Holds the two contacts with which a robot charges at its dock. x is from the middle, z from the floor, distances ahead from the steel end plate it sits on.

- Contacts: copper bars 15.9 wide, 9.5 high and 32 long, centred at x ±58. Undersides at z 21, noses 38.2 ahead. They ride up onto the dock's blades.
- Each bar has an M5 thread from above, 22 ahead, for a cable's ring lug, 10 mm across. The cable leaves upward.
- 55 V, 20 A; the joints must stay tight for years.
- End plate: M4 threads at x ±25, z 45.
- A steel shelf lies above, underside at z 56.5, with a 14 mm hole and grommet over each thread for the cable.
- Floor dust, 0 to 40 °C. 400 a year.

It has to insulate, take knocks and hold the bars in line, so I mill it from acetal plate: 150 wide, 28 high and 35 deep. At 400 a year a mould isn't worth making.

Each bar lies in a slot open below, 16.1 mm wide and 4.5 deep. The slot's roof takes the blade's upward push, and the bar stands 5 mm below the block and 3 ahead of it, so only copper meets the dock.

Acetal creeps under a screw, and a loose joint at 20 A gets hot. So the web above each bar is 8 mm thick with an 8.2 mm hole for a brass post of the same length; the screw clamps lug, post and bar, metal to metal. Channels 11 mm wide above sink lug and screw head below the top, away from the steel shelf. Two 4.5 mm holes run through for the mounting screws, and the front corners are rounded to 4 mm. The screws must have button heads, 2.2 mm high: a cap head is 4 mm high and would stand 1 mm ahead of the copper.

The model, in CadQuery:

```python
"""Charge block. z = 0 is the floor; y = 0 is the robot's middle and ahead is -y, so the end plate's face lies at y = -339.76."""

import cadquery as cq

STOUT = 4.76
WALL = 9.53
CLEAR = {3: 3.4, 4: 4.5, 5: 5.5, 6: 6.6, 8: 9}
BLOCK_X, BLOCK_Y, BLOCK_Z, BLOCK_H, BLOCK_R = 75, 375, 26, 28, 4
CONTACT_X = 58
CONTACT_W = 15.875
CONTACT_Z = 21
TERMINAL_W = 11
TERMINAL_POST = 8
TERMINAL_Z = CONTACT_Z + WALL + TERMINAL_POST
WALL_Y = 335
BLOCK_SCREWS = ((-25, 45), (25, 45))
CONTACT_SCREW_Y = -362
END_FACE = WALL_Y + STOUT

ON_BASE = (True, False, False)
DEPTH = BLOCK_Y - END_FACE
SIDES = [(CONTACT_X, 0), (-CONTACT_X, 0)]

holder = (
    cq.Workplane("XY", origin=(0, -BLOCK_Y, BLOCK_Z))
    .box(2 * BLOCK_X, DEPTH, BLOCK_H, centered=ON_BASE)
    .edges("|Z and <Y")
    .fillet(BLOCK_R)
)

contacts = (
    cq.Workplane("XY", origin=(0, -BLOCK_Y, BLOCK_Z))
    .pushPoints(SIDES)
    .box(CONTACT_W + 0.2, DEPTH, CONTACT_Z + WALL - BLOCK_Z, centered=ON_BASE)
)
terminals = (
    cq.Workplane("XY", origin=(0, -BLOCK_Y, TERMINAL_Z))
    .pushPoints(SIDES)
    .box(TERMINAL_W, DEPTH, BLOCK_Z + BLOCK_H - TERMINAL_Z, centered=ON_BASE)
)
posts = (
    cq.Workplane("XY", origin=(0, CONTACT_SCREW_Y, BLOCK_Z))
    .pushPoints(SIDES)
    .circle((TERMINAL_POST + 0.2) / 2)
    .extrude(TERMINAL_Z - BLOCK_Z)
)
screws = (
    cq.Workplane("XZ", origin=(0, -END_FACE, 0))
    .pushPoints(BLOCK_SCREWS)
    .circle(CLEAR[4] / 2)
    .extrude(DEPTH)
)

result = holder.cut(contacts).cut(terminals).cut(posts).cut(screws)
```
